Your part turns a shaft's motion into the stroke of a ventilator's squeezing lever. Datum: the shaft's axis and the crank's front face.

The shaft is 12 mm in diameter and starts at the front face. A spring pin 3 × 24 mm crosses it 4.5 mm behind that face, at right angles to the crank's arm. The crank pin's axis is 14 mm from the shaft's. It is a steel sleeve, 10 mm outside, clamped against the crank by an M6 screw from the front. The sleeve must not shift sideways.

Behind, a fixed block begins at 10 mm. It has a 28.5 mm opening round the shaft, in which the bearing's inner ring (17.1 mm outside) begins at 16 mm. The crank must bear on that ring alone. It must sweep within a radius of 30 mm.

Worst load: 360 N across the crank pin, 8.5 mm in front of the face, and 5 N m on the shaft. 30 a year.

The 360 N act 8.5 mm in front of the crank and try to tip the sleeve with 3.1 N m. The M6 thread and the sleeve's seat therefore need strong metal, and 7075 aluminium gives that at low weight. At 30 a year it is milled from plate.

The sleeve sits in a counterbore 10 mm wide and 1.5 deep. This takes the side load, so the screw isn't loaded in shear. There are 7.5 mm of M6 thread behind it.

The arm is 9 mm thick, which leaves 1 mm to the block. A boss 16 mm across reaches another 7 mm through the opening and bears on the 17.1 mm inner ring, clear of the outer one.

The hub is 24 mm across, so the spring pin ends flush. The eye is 16 mm, and straight flanks join the two. Between shaft bore and sleeve seat 14 − 6 − 5 = 3 mm of metal remain. The farthest point sweeps a radius of 22 mm.

CAD program (build123d, mm):

```python
"""Crank."""

import math
from build123d import *

EDGE = 0.3
CRANK_R = 14
CRANK_Y, CRANK_T, CRANK_HUB, CRANK_EYE, CRANK_BOSS = 123, 9, 24, 16, 16
CRANK_THREAD = 6
SLEEVE_D = 10
SLEEVE_SUNK = 1.5
GEAR_Y = 158.5
GEAR_W = 11
GEAR_HUB_L = 8
FRONT_BEARING = (12, 28, 8, 17.1)
CROSS_PIN_D = 3
BLOCK_Y = 133
BLOCK_SUNK = 6
DOWN = (Align.CENTER, Align.CENTER, Align.MAX)
CRANK_LEAN = math.degrees(math.asin((CRANK_HUB - CRANK_EYE) / 2 / CRANK_R))  # of its straight sides
FRONT_BEARING_Y = BLOCK_Y + BLOCK_SUNK
CRANK_BOSS_H = FRONT_BEARING_Y - CRANK_Y - CRANK_T
CROSS_PINS = (CRANK_T / 2, GEAR_Y + GEAR_W + GEAR_HUB_L / 2 - CRANK_Y)

with BuildPart() as crank:
    with BuildSketch():
        with BuildLine():
            hub = CenterArc((0, 0), CRANK_HUB / 2, -90 - CRANK_LEAN, 180 + 2 * CRANK_LEAN)
            eye = CenterArc((-CRANK_R, 0), CRANK_EYE / 2, 90 + CRANK_LEAN, 180 - 2 * CRANK_LEAN)
            Line(hub @ 1, eye @ 0)
            Line(eye @ 1, hub @ 0)
        make_face()
    extrude(amount=-CRANK_T)
    with Locations((0, 0, -CRANK_T)):  # bears on the inner ring
        Cylinder(CRANK_BOSS / 2, CRANK_BOSS_H, align=DOWN)
    Hole(FRONT_BEARING[0] / 2)
    chamfer(crank.edges().filter_by(GeomType.CIRCLE).filter_by(lambda e: abs(e.radius - FRONT_BEARING[0] / 2) < 1e-3), EDGE)
    with Locations((-CRANK_R, 0)):
        CounterBoreHole(CRANK_THREAD / 2, SLEEVE_D / 2, SLEEVE_SUNK)
    with Locations((0, 0, -CROSS_PINS[0])):
        Cylinder(CROSS_PIN_D / 2, 2 * CRANK_HUB, rotation=(90, 0, 0), mode=Mode.SUBTRACT)

result = crank.part
```
